- Job: hang the front of a mower's cutting deck from its lift crank, one on each side.
- Datum: the deck's flat top, 4 mm steel.
- Pivot: a fixed sleeve, 12 mm in diameter, whose axis lies across the machine, 50.3 mm above the deck. The piece has 8.4 mm along the sleeve, between the crank's boss and a bolt's flange, and must swing freely there.
- Load: deck and engine weigh 44 kg on four such points. On a 45 degree side slope two of them take the whole sideways pull, 153 N each at the pivot.
- Motion: 45 degrees of swing, slowly.
- Stones, wet grass and vibration.
- 800 a year.

Sideways load decides the shape, because a flat plate is weak that way and the pivot stands 50.3 mm up. I cut the link from 6 mm S235 and spread its foot to 60 mm. At the foot 153 N × 50.3 mm = 7.7 N m, and the section has 60 × 6² / 6 = 360 mm³, so the stress is 21 MPa. That leaves plenty for jolts. The long foot also gives the weld to the 4 mm deck a good length.

From the foot the sides run straight up to a round head of 14 mm radius. The hole is 12.5 mm, half a millimetre over the sleeve to allow for powder coat, and 7.7 mm of steel remains round it.

Six millimetres of plate in an 8.4 mm gap leaves 2.4 mm of side play, which takes up the error between two welded assemblies. The outline is laser-cut, with no bend and no machining.

The part in FreeCAD (millimetres):

```python
"""Deck link. The origin is on the pivot's axis, in the middle of the plate's thickness; z points up, and the deck's top is at z = foot, 50.3 below."""

import FreeCAD as App
import Part
from FreeCAD import Vector
from math import acos, asin, atan2, cos, degrees, hypot, radians, sin

LEVER = 6
FRONT_U, REAR_U, ROLLER_R, IDLER_R = -300, 335, 60, 100  # places of the tracks' end axles along the machine, and the radii of their wheels, which tip the chassis nose down by TILT
TILT = degrees(asin((IDLER_R - ROLLER_R) / (REAR_U - FRONT_U)))
RAIL_H = 50
RAIL_TOP = 208
RAIL_MID = RAIL_TOP - RAIL_H / 2
PIVOT_U, PIVOT_SPAN = -290, 300
PIVOTS = [(PIVOT_U, RAIL_MID), (PIVOT_U + PIVOT_SPAN, RAIL_MID)]
ARM = (185, -45)
HANGER_HOLE = 12.5
DECK_TOP = 100
DECK_FRONT = -332
RAKE = 0.5  # the blade runs 4 lower at the front than at the rear
LEVEL = TILT - RAKE


def polar(r, angle, centre=(0, 0)):
    return (centre[0] + r * cos(radians(angle)), centre[1] + r * sin(radians(angle)))


def plus(a, b):
    return (a[0] + b[0], a[1] + b[1])


def turned(point, angle):
    return polar(hypot(*point), degrees(atan2(point[1], point[0])) + angle)


DECK_PINS = [plus(p, ARM) for p in PIVOTS]
pin = DECK_PINS[0]

# the pin's height over the deck's front, square to the deck, which lies at LEVEL to the chassis
foot = -turned((pin[0] - DECK_FRONT, pin[1] - DECK_TOP), LEVEL)[1]

# the sides run from the foot's corners tangent to the round top
x = -LEVER / 2
y, z = polar(14, degrees(atan2(foot, 30) + acos(14 / hypot(30, foot))))
left, right = Vector(x, -30, foot), Vector(x, 30, foot)
top_left, top_right = Vector(x, -y, z), Vector(x, y, z)
outline = Part.Wire([
    Part.LineSegment(left, right).toShape(),
    Part.LineSegment(right, top_right).toShape(),
    Part.Arc(top_right, Vector(x, 0, 14), top_left).toShape(),
    Part.LineSegment(top_left, left).toShape(),
])
link = Part.Face(outline).extrude(Vector(LEVER, 0, 0))
link = link.cut(Part.makeCylinder(HANGER_HOLE / 2, 2 * LEVER, Vector(-LEVER, 0, 0), Vector(1, 0, 0)))

result = link
Part.show(result)
```
